This is the locking end of a hand lever. It rocks 14° in the slot of a Ø38 hub and turns with the hub through 90°. Dimensions are from its pivot, a 5 mm pin that crosses the hub's axis.

The slot is 12.4 mm wide. Its floor, 7.5 mm toward the tool's neck, stops the part upright. Leaning, the lower end must catch a Ø10 peg, whose centre is 28 mm below the pivot, 11 mm to the side, and whose tip is 8.5 mm toward the neck. After the quarter turn it must catch a lug that spans 20 to 33 mm from the pivot, with its tip 8.7 mm toward the neck. Upright, it must pass both.

A Ø12 lever continues upward, clear of the hub. A careless 200 N on its grip, up to 175 mm above the pivot, is the worst load. Plan for 100 a year, painted and used indoors.

Nothing here needs more than a straight piece of S355 flat bar, sawn to length and drilled. It also welds well to the lever.

At 12 mm thick it has 0.4 mm of play in the slot and just meets the peg, whose near side is 6 mm from the middle. At 15 mm wide it rests upright on the slot's floor and clears peg and lug by 1 and 1.2 mm.

It extends 35 mm below the pivot. When it leans, its inner corner is still 32 mm down, past the peg's centre, and overlaps the peg by 6 mm. Above, it extends 23 mm, which puts the weld outside the hub's 19 mm radius.

The pivot hole is 5.2 mm, so that the tail turns on the pin. This is the weakest section: 35 N m over 235 mm³ gives 149 MPa.

The model, in CadQuery:

```python
"""Tail."""

import cadquery as cq

BREAK = 0.5  # lead-in of bores, seats and spigots
PIVOT_D = 5
PIVOT_PLAY = 0.2
TAIL_W, TAIL_T, TAIL_UP, TAIL_DOWN = 15, 12, 23, 35


tail = (
    cq.Workplane("XZ")
    .moveTo(0, (TAIL_UP - TAIL_DOWN) / 2)
    .rect(TAIL_W, TAIL_UP + TAIL_DOWN)
    .moveTo(0, 0)
    .circle((PIVOT_D + PIVOT_PLAY) / 2)
    .extrude(TAIL_T / 2, both=True)
    .faces("<Y")
    .edges("%CIRCLE")
    .chamfer(BREAK - PIVOT_PLAY / 2)
)

result = tail
```
